Holds a lift motor on the end of a drone's carbon arm. Datum: where the motor's upright axis crosses the tube's axis; x outward, z up, in mm.

- Tube: 50 outside, ends at x 47. It mustn't be crushed, and has a 5 mm cross hole at x −36.
- Motor foot: flat, at z 31, with four M4 threads at (±20, ±33). A 32 mm bearing stands 1 below the foot and centres it. A 20 mm shaft head reaches down to z 27.
- Six 10 mm air holes in the foot at radius 29, at 60, 90 and 120° from x, both sides, must stay open.
- Lamp on the outer end: two M3 screws at y ±14.5, z 26.
- A speed controller starts at x −58.
- Below: a flat at least 35 x 50 for a nozzle bracket.
- 390 N up, 15 N m about the motor's axis.
- Spray and dust; 1500 a year.

Carbon tube doesn't like point loads, so the mount grips it nearly all round over 94 mm. A 2 mm slit below and three M4 screws close the 50.1 mm bore evenly. A 5 mm cross pin sets the motor upright, which a clamp alone could lose in a knock.

Table, barrel, lugs and lower pad share one section along the tube. The blank is therefore a 6061-T6 profile, sawn to length, and milling adds the rest.

The table is 5 mm thick and 78 mm wide, with its corners cut to a 56 mm radius. A 32.1 mm recess, 1 mm deep, centres the bearing, and a 26 mm hole clears the shaft's head. The motor's four screws lie 38.6 mm from its axis, so 15 N m puts only 97 N on each. Six 10 mm holes carry on the motor's air holes. The pad below is 40 x 62 mm, with the clamp's slit running through its middle, and two M3 threads in the end face take the lamp.

The model, in CadQuery:

```python
"""Motor mount. A slit clamp on the tube's end, with a table for the motor, a pad for a nozzle bracket below and threads for the lamp in its outer end."""

import math
import cadquery as cq

TUBE_SEAT = 50.1
CROSS_PIN_D = 5
MOUNT_L, MOUNT_D, MOUNT_TOP, MOUNT_WING, MOUNT_W, MOUNT_NECK, MOUNT_R = 94, 57, 31, 5, 78, 18, 56
SLIT_W, LUG_W, LUG_L, PAD_W, PAD_Z, PAD_T = 2, 16, 62, 40, -42, 4
CLAMP_SCREWS, CLAMP_Z, WAIST_L, WAIST_W, WAIST_TOP = (-20, 0, 20), -33, 30, 53.4, 11
MOUNT_PIN = -36  # a cross pin sets the rotor's axis upright
MOTOR_SCREW, LAMP_SCREW = (20, 33), (14.5, 26)
AIR_HOLE = (29, 10)
AIR_ANGLES = (60, 90, 120)
BASE_LIP = 25
LOW_BEARING = (15, 32, 9)
BEARING_Z = (30, 55)
LAMP_TAP = 7
PITCH = {3: 0.5, 4: 0.7, 5: 0.8, 6: 1, 8: 1.25}
CLEAR = {3: 3.4, 4: 4.5, 5: 5.5, 6: 6.6, 8: 8.4}
BOTH = (1, -1)


def sin(degrees):
    return math.sin(math.radians(degrees))


def cos(degrees):
    return math.cos(math.radians(degrees))


def tapped(plane, points, size, depth):
    """Blind tapped holes, drilled three pitches deeper than their thread."""
    thread = plane.pushPoints(points).circle(size / 2).extrude(-depth)
    drill = plane.pushPoints(points).circle((size - PITCH[size]) / 2).extrude(-depth - 3 * PITCH[size])
    return thread.union(drill)


MOTOR_SCREWS = [(sx * MOTOR_SCREW[0], sy * MOTOR_SCREW[1]) for sx in BOTH for sy in BOTH]
AIR_HOLES = [(AIR_HOLE[0] * cos(a), side * AIR_HOLE[0] * sin(a)) for side in BOTH for a in AIR_ANGLES]  # through the motor's base and the table's wings
LUG_FLOOR = -MOUNT_D / 2 - 0.2

wing = MOUNT_TOP - MOUNT_WING
neck = (
    cq.Workplane("YZ")
    .polyline([(-MOUNT_D / 2 + 2.5, 10), (MOUNT_D / 2 - 2.5, 10), (MOUNT_NECK + 2, wing), (-MOUNT_NECK - 2, wing)])
    .close()
    .extrude(MOUNT_L / 2, both=True)
)
table = cq.Workplane("XY", origin=(0, 0, wing)).box(MOUNT_L, MOUNT_W, MOUNT_WING, centered=(True, True, False))
lug = cq.Workplane("XY", origin=(0, 0, PAD_Z)).box(MOUNT_L, LUG_W, -PAD_Z, centered=(True, True, False))
pad = (
    cq.Workplane("XY", origin=(0, 0, PAD_Z))
    .box(MOUNT_L, PAD_W, PAD_T, centered=(True, True, False))
    .edges("|X")
    .fillet(1)
)
waist = (
    cq.Workplane("XY", origin=(0, 0, WAIST_TOP))
    .rarray(1, WAIST_W + WAIST_L, 1, 2)
    .rect(WAIST_L, WAIST_L)
    .extrude(-2 * WAIST_TOP - 4)
    .edges("|Z")
    .fillet(6.2)
)
lug_ends = (
    cq.Workplane("XY", origin=(0, 0, LUG_FLOOR))
    .rarray(LUG_L + MOUNT_L, 1, 2, 1)
    .rect(MOUNT_L, 2 * PAD_W)
    .extrude(-MOUNT_D)
)

mount = (
    cq.Workplane("YZ")
    .circle(MOUNT_D / 2)
    .extrude(MOUNT_L / 2, both=True)
    .union(neck)
    .union(table)
    .union(lug)
    .union(pad)
    .cut(cq.Workplane("YZ").circle(TUBE_SEAT / 2).extrude(MOUNT_L, both=True))
    .intersect(cq.Workplane("XY").circle(MOUNT_R).extrude(2 * MOUNT_TOP, both=True))
    .cut(cq.Workplane("XY").rect(MOUNT_L, SLIT_W).extrude(PAD_Z - 1))
    .cut(lug_ends)
    .cut(waist)
)

top = cq.Workplane("XY", origin=(0, 0, MOUNT_TOP))
clamp = cq.Workplane("XZ", origin=(0, 0, CLAMP_Z)).pushPoints([(x, 0) for x in CLAMP_SCREWS])
lamp = cq.Workplane("YZ", origin=(MOUNT_L / 2, 0, LAMP_SCREW[1]))

mount = (
    mount
    .cut(top.circle((LOW_BEARING[1] + 0.1) / 2).extrude(BEARING_Z[0] - MOUNT_TOP))  # the lower bearing centres the motor
    .cut(top.circle((BASE_LIP + 1) / 2).extrude(-MOUNT_TOP))
    .cut(top.pushPoints(MOTOR_SCREWS).circle(CLEAR[4] / 2).extrude(-MOUNT_WING))
    .cut(top.pushPoints(AIR_HOLES).circle(AIR_HOLE[1] / 2).extrude(-MOUNT_WING))
    .cut(cq.Workplane("XZ", origin=(MOUNT_PIN, 0, 0)).circle(CROSS_PIN_D / 2).extrude(MOUNT_D, both=True))
    .cut(clamp.circle(CLEAR[4] / 2).extrude(LUG_W / 2))
    .cut(clamp.circle(4 / 2).extrude(-LUG_W / 2))
    .cut(tapped(lamp, [(side * LAMP_SCREW[0], 0) for side in BOTH], 3, LAMP_TAP))
)

result = mount
```
